A prosthetic hand's metal frame is much slimmer than the silicone glove over it. This part fills the palm between them, so that it feels and looks full. Heights are from the wrist plate's top face; x points to the thumb.

- Outside: the glove's inner surface, supplied as a surface file; about 63 × 69 mm at the wrist plate.
- The wrist plate is 46 mm across and 2.5 mm thick. The part must hold on to it without fasteners.
- The frame reaches from y −10.6 to 24.5 above a height of 10 mm, and widens upward to x −26.6 at the back.
- A motor cap, 22 mm across, stands out at height 25 to y 35.7, almost touching the glove. Its wires come up from the wrist.
- Above 40 mm the thumb swings toward +x.
- The fingers turn about an axis at 61 mm and mustn't be hindered.
- A workshop pushes it on by hand.
- 800 a year, as light as possible.

The filler carries no load and has to be light, soft and stretchable, so it is integral-skin foam, moulded to the glove's inner surface.

- It runs from the wrist plate's underside to 56 mm above its top, 5 mm short of the finger axis. Only the glove's skin then bends at the knuckles.
- At the bottom the opening is 45.6 mm across, 0.4 mm less than the wrist plate. The foam lies snugly on the rim but hardly grips it, as the slot for the motor cap cuts this ring open. It needs no fastener all the same: the closed top of the slot catches on the cap before the filler can slip off toward the wrist, the foam under the frame's wider back stops it toward the fingers, and the glove holds it together. About 8 to 11 mm of foam surrounds it there, except below the motor cap.
- Inside, the room follows the frame in steps at 10, 29 and 40 mm. Each runs up to the top edge, so their core pulls out upward; the one for the wrist plate pulls out downward. The last step opens toward the thumb.
- Next to the motor cap there is no space for foam, so a 24 mm wide slot goes right through the wall. It runs out at the lower edge, where the wires pass.

The part in CadQuery (millimetres):

```python
"""Palm filler. Stretched over the frame from the wrist; motor cap, frame and glove keep it in place.

The origin is the middle of the glove's cuff, 82 mm below the wrist plate's top face; x and y run opposite to the brief's, so the thumb is toward -x.
"""

import math
import cadquery as cq

GRIP = 0.4  # a soft sleeve is this much too tight


def polar(radius, angle, about=(0, 0)):
    return about[0] + radius * math.cos(math.radians(angle)), about[1] + radius * math.sin(math.radians(angle))


DRIVE = (0, 25)
WRIST_D, WRIST_T = 46, 2.5
GLOVE_WALL, GLOVE_ARM_WALL, GLOVE_THINS = 1.0, 1.5, (90, 140)  # the wall thins between these heights
GLOVE_ARM = [(0, -35, 35, -35, 35, 2), (29, -33, 33, -34, 35, 2), (57, -29, 33, -32, 34, 2), (84, -34, 32, -37, 35, 2), (110, -27, 37, -45, 43, 2.5), (145, -7, 41, -36, 48, 3)]
GLOVE_KNUCKLES = [(-11, 16, -26, 164), (-10, 31, -7, 169), (0, 37, 13, 170), (4, 38, 32, 166), (9, 34, 47, 158)]
GLOVE_MOUNDS = [(3, 10, (-1, 12, 0)), (4, 9, (-2, 15, 0)), (4, 10, (-8, 28, 0)), (4, 11, (-3, 7, 0)), (5, 9, (-3, 14, 0)), (5, 10, (-15, 23, 3)), (5, 11, (-21, 17, 5)), (5, 0, (-21, 5, 3))]
GLOVE_THUMB = [(-40, -10, 132, 41, 38), (-54, -8, 150, 22, 28), (-64, -7, 166, 27, 25), (-68, -7, 180, 25, 24), (-69, -7, 190, 16, 17)]
GLOVE_FINGERS = [
    [(-2, -17, 184, 28, 19), (-3, -17, 198, 28, 19), (-11, -17, 218, 22, 19), (-19, -18, 235, 21, 18), (-25, -18, 245, 14, 14)],
    [(16, 3, 189, 26, 19), (11, 3, 203, 25, 19), (2, 3, 222, 23, 19), (-8, 3, 236, 21, 18), (-15, 3, 246, 14, 14)],
    [(23, 23, 184, 24, 18), (21, 24, 197, 23, 18), (9, 24, 212, 22, 18), (0, 24, 224, 20, 18), (-7, 24, 233, 14, 13)],
    [(22, 42, 175, 22, 16), (20, 43, 186, 21, 16), (13, 44, 198, 20, 16), (6, 44, 208, 18, 16), (0, 44, 215, 13, 12)]]
GLOVE_SEAT = 82  # the wrist plate's height in the glove when it is worn
PALM_TOP = 56
PALM_ROOMS = [(-WRIST_T, [(0, 0, (WRIST_D - GRIP) / 2), (10, 19, 6), (-10, 19, 6)]),
              (10, [(-14, -3.5, 7), (14, -3.5, 7), (12, 19, 6), (-16, 18, 6)]),
              (29, [(-14, -3.5, 7), (14, -3.5, 7), (25, 3, 3), (25, 19, 4), (-16, 19, 6), (-21, 11, 7)]),
              (40, [(15, -5, 3), (80, -5, 3), (80, 12, 3), (45, 18, -3), (33, 20, 4), (15, 20, 4)])]
CAP_ROOM = 24


def outline(plane, circles):
    """The wire that runs round these circles like a belt."""
    runs = []
    for (x0, y0, r0), (x1, y1, r1) in zip(circles, [*circles[1:], circles[0]]):
        normal = math.degrees(math.atan2(y1 - y0, x1 - x0) - math.acos((r0 - r1) / math.hypot(x1 - x0, y1 - y0)))
        runs.append((polar(r0, normal, (x0, y0)), polar(r1, normal, (x1, y1))))
    belt = cq.Workplane(plane).moveTo(*runs[0][0])
    for k, (start, end) in enumerate(runs):
        belt = belt.lineTo(*end).tangentArcPoint(runs[(k + 1) % len(runs)][0], relative=False)
    return belt.close()


def glove_cage():
    """The control cage of the glove: rings up the arm and palm, from which the thumb and four fingers grow."""
    points, quads = [], []

    def ring(spots):
        points.extend(spots)
        return list(range(len(points) - len(spots), len(points)))

    def bridge(low, high, skip=()):
        quads.extend((low[k - 1], low[k], high[k], high[k - 1]) for k in range(len(low)) if k not in skip)

    def digit(root, rows, first):
        count = len(root)
        swell = 1.5 / (2 + math.cos(math.tau / count))
        centres = [sum((points[k] for k in root), cq.Vector()) * (1 / count), *(cq.Vector(*row[:3]) for row in rows)]
        turns = [math.radians(first) + math.tau * k / count for k in range(count)]
        for k, (*_, depth, width) in enumerate(rows, 1):
            along = (centres[min(k + 1, len(rows))] - centres[k - 1]).normalized()
            back = cq.Vector(0, 1, 0).cross(along).normalized()
            above = ring([centres[k] + (back * (depth * math.cos(t)) + along.cross(back) * (width * math.sin(t))) * swell for t in turns])
            bridge(root, above)
            root = above
        if count == 6:
            quads.extend([tuple(root[:4]), (*root[3:], root[0])])
        else:
            tip = ring([centres[-1] + along * 2])[0]
            quads.extend((root[k - 1], root[k], root[(k + 1) % count], tip) for k in range(1, count, 2))

    rings, swell = [], 1.5 / (2 + math.cos(math.tau / 12))
    for z, x0, x1, y0, y1, full in [(-GLOVE_ARM[1][0], *GLOVE_ARM[0][1:]), *GLOVE_ARM]:
        across = [(-math.cos(math.tau * k / 12), 1 if k < 6 else -1) for k in range(12)]
        rings.append(ring([cq.Vector((x0 + x1) / 2 + side * swell * (x1 - x0) * (1 - abs(s) ** full) ** (1 / full), (y0 + y1) / 2 + swell * (y1 - y0) * s, z) for s, side in across]))
    backs = ring([cq.Vector(x1, y, z) for x0, x1, y, z in GLOVE_KNUCKLES])
    palms = ring([cq.Vector(x0, y, z) for x0, x1, y, z in GLOVE_KNUCKLES])
    webs = ring([cq.Vector((x0 + x1) / 2, y + out, z) for (x0, x1, y, z), out in zip(GLOVE_KNUCKLES, (-5, 0, 0, 0, 5))])
    rings.append([webs[0], *backs, webs[-1], *palms[::-1]])
    low, mid, high = rings[-4:-1]
    for row, k, shift in GLOVE_MOUNDS:
        points[rings[row + 1][k]] += cq.Vector(*shift)
    for below, above in zip(rings, rings[1:]):
        bridge(below, above, skip=(11, 0) if below in (low, mid) else ())
    digit([high[11], high[10], mid[10], low[10], low[11], low[0], mid[0], high[0]], GLOVE_THUMB, 0)
    for k, rows in enumerate(GLOVE_FINGERS):
        digit([webs[k], backs[k], backs[k + 1], webs[k + 1], palms[k + 1], palms[k]], rows, -90)
    return points, quads


def glove_nets():
    """The cage smoothed into one 4 x 4 Bezier net for each of its faces above the cuff's rim."""
    points, quads = glove_cage()
    around = {}
    for quad in quads:
        for corner in quad:
            around.setdefault(corner, []).append(quad)
    inner = {}
    for quad in quads:
        for k, corner in enumerate(quad):
            n = len(around[corner])
            inner[quad, corner] = (points[corner] * n + (points[quad[k - 1]] + points[quad[k - 3]]) * 2 + points[quad[k - 2]]) * (1 / (n + 5))

    def blend(corner, toward):
        near = [inner[quad, corner] for quad in around[corner] if toward in quad]
        return sum(near, cq.Vector()) * (1 / len(near))

    return [[[blend(a, a), blend(a, d), blend(d, a), blend(d, d)],
             [blend(a, b), inner[quad, a], inner[quad, d], blend(d, c)],
             [blend(b, a), inner[quad, b], inner[quad, c], blend(c, d)],
             [blend(b, b), blend(b, c), blend(c, b), blend(c, c)]] for quad in quads[12:] for a, b, c, d in [quad]]


def bezier_face(net):
    """The face of a 4 x 4 Bezier net, spanned between its four edges and through points inside them."""
    first, last = [row[0] for row in net], [row[3] for row in net]
    edges = [cq.Edge.makeBezier(poles) for poles in (net[0], last, net[3][::-1], first[::-1])]

    def weights(t):
        return (1 - t) ** 3, 3 * t * (1 - t) ** 2, 3 * t ** 2 * (1 - t), t ** 3

    steps = [weights(k / 6) for k in range(1, 6)]
    inside = [sum((net[i][j] * (u[i] * v[j]) for i in range(4) for j in range(4)), cq.Vector()) for u in steps for v in steps]
    return cq.Face.makeNSidedSurface(edges, inside)


def glove_skin(depth, bottom, top):
    """The faces that lie this share of the wall under the glove's outside, as far as they reach between these heights."""
    nets, normals = glove_nets(), {}
    key = lambda p: tuple(round(v, 6) for v in p.toTuple())
    for net in nets:
        for i in range(4):
            for j in range(4):
                normal = (net[min(i + 1, 3)][j] - net[max(i - 1, 0)][j]).cross(net[i][min(j + 1, 3)] - net[i][max(j - 1, 0)]).normalized()
                normals[key(net[i][j])] = normals.get(key(net[i][j]), cq.Vector()) + normal

    def sunk(p):
        n, (low, high) = normals[key(p)], GLOVE_THINS
        wall = GLOVE_WALL + (GLOVE_ARM_WALL - GLOVE_WALL) * min(max((high - p.z) / (high - low), 0), 1)
        return p - (n if p.z > 0.01 else cq.Vector(n.x, n.y, 0)).normalized() * (wall * depth)

    faces = []
    for net in nets:
        net = [[sunk(p) for p in row] for row in net]
        heights = [p.z for row in net for p in row]
        if max(heights) >= bottom and min(heights) <= top:
            faces.append(bezier_face(net))
    return cq.Shell.makeShell(faces)


def glove_form(depth, bottom, top):
    """What the glove holds between these heights."""
    block = cq.Workplane("XY", origin=(0, 0, bottom)).rect(200, 200).extrude(top - bottom)
    parts = block.val().split(glove_skin(depth, bottom, top)).Solids()
    return min(parts, key=lambda part: part.Volume())


def worn(z=0):
    """The hand's own frame in the glove, at this height above the wrist plate."""
    return cq.Plane(origin=(0, 0, GLOVE_SEAT + z), xDir=(-1, 0, 0), normal=(0, 0, 1))


def palm_rooms():
    tops = [PALM_ROOMS[1][0], *[PALM_TOP] * (len(PALM_ROOMS) - 1)]
    return [outline(worn(z), circles).extrude(top - z) for (z, circles), top in zip(PALM_ROOMS, tops)]


def cap_room():
    return (
        cq.Workplane("XZ", origin=(0, 0, GLOVE_SEAT))
        .slot2D(2 * DRIVE[1] + CAP_ROOM, CAP_ROOM, 90)
        .extrude(2 * CAP_ROOM)
    )


filler = cq.Workplane(obj=glove_form(1, GLOVE_SEAT - WRIST_T, GLOVE_SEAT + PALM_TOP))
for room in [*palm_rooms(), cap_room()]:
    filler = filler.cut(room)

result = filler
```
